We need the small gear between the waist motor and the robot's first reducer.

It drives a wheel of 82 teeth, module 1.5, 20°, at 81 mm between centres. Measured from the motor's flange along the shaft, the wheel's teeth lie from 33 to 47 mm. The shaft is 19 mm in diameter and 45 mm long, with a 6 mm key. Motor and gear go in together through a 52 mm hole.

Torque is 3.2 N m rated and 7.7 N m at peak, reversing all day, at up to 4,100 rpm. It runs in the reducer's grease, which no wear debris should enter. 150 a year.

The centre distance settles the teeth: 2 × 81 / 1.5 − 82 = 26. The tip diameter is then 42 mm, which passes the 52 mm hole.

Peak tooth force is only 7.7 / 0.0195 = 395 N, but the gear reverses constantly and its debris would end up in the reducer. So it is 16MnCr5: turned, hobbed, broached, case-hardened, and its bore ground last to remove the distortion.

The toothed part is 16 mm wide and overlaps the wheel by 1 mm at each side. Behind it a 32 mm hub brings the length to 41 mm, so the gear reaches back along the shaft to 7 mm from the flange. The keyway leaves 3.7 mm of hub above it and about 5 mm under the tooth roots.

An M6 set screw in the hub, a quarter turn from the key, holds the gear lengthwise.

CAD program (CadQuery, mm):

```python
"""J1 pinion, on the waist motor's shaft.

z = 0 is its toothed end, 48 mm from the motor's flange, and +z points back to the motor.
"""

import math
import cadquery as cq

LEAD_IN = 0.5
SHAFT, KEY = 19, 6  # the waist motor's shaft diameter and its key
MODULE = 1.5
J1_PINION_TEETH = 26
J1_GEAR_W = 16


def polar(r, angle):
    return r * math.cos(math.radians(angle)), r * math.sin(math.radians(angle))


def flank(teeth, backlash, module=MODULE):
    """An involute flank of 20 degrees, as (radius, half the tooth's angle in degrees) from root to tip."""
    pitch, angle = module * teeth / 2, math.radians(20)
    base, root, tip = pitch * math.cos(angle), pitch - 1.25 * module, pitch + module
    half = (module * math.pi / 2 - backlash) / (2 * pitch) + math.tan(angle) - angle
    radii = [root + (tip - root) * k / 4 for k in range(5)]
    return [(r, math.degrees(half - math.tan(a) + a)) for r in radii for a in [math.acos(min(base / r, 1))]]


def spur(teeth, backlash=0.1):
    """A spur gear's outline, with a tooth on +x."""
    side = flank(teeth, backlash)
    root, root_angle = side[0]
    outline = cq.Workplane("XY").moveTo(*polar(root, -root_angle))
    for k in range(teeth):
        middle = 360 * k / teeth
        up = [polar(r, middle - a) for r, a in side]
        down = [polar(r, middle + a) for r, a in reversed(side)]
        outline = (
            outline.spline(up[1:], includeCurrent=True)
            .lineTo(*down[0])
            .spline(down[1:], includeCurrent=True)
            .lineTo(*polar(root, 360 * (k + 1) / teeth - root_angle))
        )
    return outline.close()


PINION_L, PINION_HUB = 41, 32
PINION_KEYWAY = SHAFT / 2 + 2.8  # DIN 6885, 6 x 6

# Stands clear of the tooth tips, so that only its chamfers trim them
blank = (
    cq.Workplane("XY")
    .circle(MODULE * (J1_PINION_TEETH + 2) / 2 + LEAD_IN)
    .extrude(J1_GEAR_W)
    .edges("%CIRCLE")
    .chamfer(2 * LEAD_IN)
)
gear = spur(J1_PINION_TEETH).extrude(J1_GEAR_W).intersect(blank)

hub = (
    cq.Workplane("XY", origin=(0, 0, J1_GEAR_W))
    .circle(PINION_HUB / 2)
    .extrude(PINION_L - J1_GEAR_W)
    .faces(">Z")
    .edges()
    .chamfer(LEAD_IN)
)

bore = cq.Workplane("XY").circle(SHAFT / 2).extrude(PINION_L)
keyway = cq.Workplane("XY").box(PINION_KEYWAY, KEY, PINION_L, centered=(False, True, False))

# M6 through the hub's wall; threads stand at their major diameter
set_screw = cq.Workplane("XZ", origin=(0, 0, 31)).circle(6 / 2).extrude(-PINION_HUB / 2)

result = (
    gear.union(hub)
    .cut(bore)
    .edges("%CIRCLE")
    .edges(cq.selectors.RadiusNthSelector(0))
    .chamfer(LEAD_IN)
    .cut(keyway)
    .cut(set_screw)
)
```
